We need the petrol tank for a small target aircraft, 200 a year. It must hold at least 3.8 litres for an hour's flight.

It lies lengthwise between two plywood frames whose facing sides are 270 mm apart. Between them it passes through two more frames, each with a window 160 mm wide and 124 mm high, corner radius 32 mm, centred on the tank's axis. Foam, squeezed to 2 mm, goes wherever the tank bears on wood.

A bought expanding stopper for a 30 mm bore carries all the hoses. It must be reached from ahead of the front frame, which is 6 mm thick and has an opening 110 × 56 mm centred 23 mm above the tank's axis.

Landings reach 30 g with fuel on board. The tank stands in petrol for weeks and may swell a little.

HDPE withstands petrol and knocks, and the foam takes up its swelling. Rotational moulding makes the hollow body in one piece, without a joint to leak, from a mould that 200 a year can pay for.

The body fills the space less 2 mm of foam on every side: 266 × 156 × 120 mm. Its long corners have a 30 mm radius, to follow the windows, and the end edges 10 mm, so that powder flows and the wall stays even. With a 3 mm wall the inside section is 150 × 114 mm less its corners, about 16,500 mm². Over 260 mm that is 4.3 litres, or a little over 4.2 after the rounded ends.

The neck is 36 mm outside and 30 mm inside, and sits 23 mm above the axis. At 22 mm long it crosses the foam gap and the frame, and stands 14 mm clear in front, where the stopper can be tightened. It is moulded closed and opened afterwards.

The model, in build123d:

```python
"""Fuel tank. The origin lies on the aircraft's thrust line at the fuselage's nose: x aft, y to the right, z up. The tank's axis runs along x, 37 mm below it."""

from build123d import *

FRAME_T = 6
FRAME_X = {"payload": 200, "tank front": 266, "wing front": 372, "wing rear": 406.2, "tank rear": 542, "bay front": 682, "bay rear": 936, "reflector": 1058, "tail": 1190}
TANK_W, TANK_H, TANK_R, TANK_Z, TANK_WALL = 156, 120, 30, -37, 3  # 4.2 litres
TANK_PLAY = 2
NECK_D, NECK_L, NECK_Z = 36, 22, -14


def brick(x0, x1, y0, y1, z0, z1):
    return Solid.make_box(x1 - x0, y1 - y0, z1 - z0, Plane((x0, y0, z0)))


def barrel(d, start, end):
    run = Vector(end) - Vector(start)
    return Solid.make_cylinder(d / 2, run.length, Plane(start, z_dir=run))


def cut(*tools):
    add(list(tools), mode=Mode.SUBTRACT)


TANK_X = FRAME_X["tank front"] + FRAME_T + TANK_PLAY, FRAME_X["tank rear"] - TANK_PLAY


def tank_body(inset):
    x0, x1 = TANK_X
    with BuildPart() as part:
        add(brick(x0 + inset, x1 - inset, inset - TANK_W / 2, TANK_W / 2 - inset, TANK_Z - TANK_H / 2 + inset, TANK_Z + TANK_H / 2 - inset))
        fillet(part.edges().filter_by(Axis.X), TANK_R - inset)
        fillet([e for f in part.faces().filter_by(Axis.X) for e in f.edges()], 10 - inset)
        add(barrel(NECK_D - 2 * inset, (x0 - NECK_L, 0, NECK_Z), (x0 + 10, 0, NECK_Z)))
        fillet([e for e in part.edges(Select.NEW) if abs(e.center().X - x0 - inset) < 0.1], 2 + inset)
    return part.part


with BuildPart() as part:
    add(tank_body(0))
    cut(tank_body(TANK_WALL))

result = part.part
```
